One rod carries the pull of a sealed drive out to a rack in open sea water at 10 bar. Distances run rearward from the housing's front face. A wiper starts at 0.5 mm, a bush with an 8.03 mm bore fills 4.5 to 10.5 mm, and two 8 x 2 O-rings end at 17 mm. A cover with an 8.2 mm bore ends at 22.5 mm. The rack's rear face moves from 10.4 mm ahead of the datum to 2 mm ahead. Its socket has a 1 mm plain mouth, M6 x 0.75 to 8.5 mm and a hole to 11.2 mm, with a 2 mm pin across it 9.7 mm deep. That pin must keep the rack from turning on the rod. A drive tube, tapped M6 for 10 mm and backed by a 3 mm jam nut, has its front face 40 mm behind the rack's rear face. The force is 2.4 kN, and 1,000 rods are made each year.

Salt water and sliding seals call for 316, turned and then ground to 7.97 mm where it runs in the bush and rings. The ground length has to cover the wiper with the rod drawn in and the last seal with it pushed out. From shoulder to shoulder it is 33.8 mm, which does both.

The front stud is thinner than the rod, and a slim cone, 1.2 mm long, leads up to full size, so the seals slide on without meeting a thread. The pull goes through threads alone: 2,400 N on M6 x 0.75 is about 109 MPa, and on the M6 at the rear 119 MPa. No hole crosses the rod.

To keep the rack square, the tip has a 5 mm dog with a slot 2.1 mm wide that straddles the pin. The shoulder stands 0.4 mm off the rack, which leaves half a turn of thread to line the slot up. The rear stud is 15 mm long, for the tube and its jam nut.

CAD program (CadQuery, mm):

```python
"""Push rod. z runs rearward from its front tip, which lies 21.2 mm ahead of the housing's front face with the rod pushed out and 12.8 mm ahead with it drawn in."""

import cadquery as cq

M6 = (6, 1, 5, 6.6)
M6_FINE = (6, 0.75, 5.25, 6.2)
LEAD_IN = 0.3
ROD_D = 8
ROD_L = 60
ROD_PLAY = 0.03
ROD_LEAD = (0.45, 1.2)  # 20 degrees, for the seals, which clear the stud ahead of it
ROD_DOG = (5, 3.5)
ROD_SLOT = (2.1, 3)
ROD_SHOULDERS = (11.2, 45)  # from its tip: M6 x 0.75 before the first, M6 behind the second


def half_section(points):
    """The sketch of a turned piece, from its (radius, z) corners."""
    return cq.Workplane("XZ").polyline(points).close()


def mouth(d, z, way):
    """The lead-in of a bore that opens at z and runs on along way."""
    return [(d / 2 + LEAD_IN, z), (d / 2, z + way * LEAD_IN)]


def fork_section(plane, width, top, floor):
    """Across a slot with a lead-in."""
    side = [*mouth(width, top, 1 if floor > top else -1), (width / 2, floor)]
    return cq.Workplane(plane).polyline([*side, *[(-u, v) for u, v in side[::-1]]]).close()


def pin_outline(d, start, end, edge=LEAD_IN):
    """A plain round with both ends chamfered."""
    return [(d / 2 - edge, start), (d / 2, start + edge), (d / 2, end - edge), (d / 2 - edge, end)]


def push_rod_front():
    """From the tip: dog, stud and the lead-in for the seals."""
    r, stud, (dog_d, dog_l), shoulder = (ROD_D - ROD_PLAY) / 2, M6_FINE[0] / 2, ROD_DOG, ROD_SHOULDERS[0]
    return [*pin_outline(dog_d, 0, dog_l)[:2], (dog_d / 2, dog_l), (stud, dog_l + stud - dog_d / 2), (stud, shoulder), (r - ROD_LEAD[0], shoulder), (r, shoulder + ROD_LEAD[1])]


def push_rod_rear():
    """From the end of the ground length: shoulder and stud."""
    shoulder = ROD_SHOULDERS[1]
    return [*pin_outline(ROD_D - ROD_PLAY, 0, shoulder)[2:], (M6[0] / 2, shoulder), *pin_outline(M6[0], shoulder, ROD_L, 0.6)[2:]]


rod = half_section([(0, 0), *push_rod_front(), *push_rod_rear(), (0, ROD_L)]).revolve(360, (0, 0, 0), (0, 1, 0))
slot = fork_section("XZ", ROD_SLOT[0], 0, ROD_SLOT[1]).extrude(ROD_D, both=True)

result = rod.cut(slot)
```
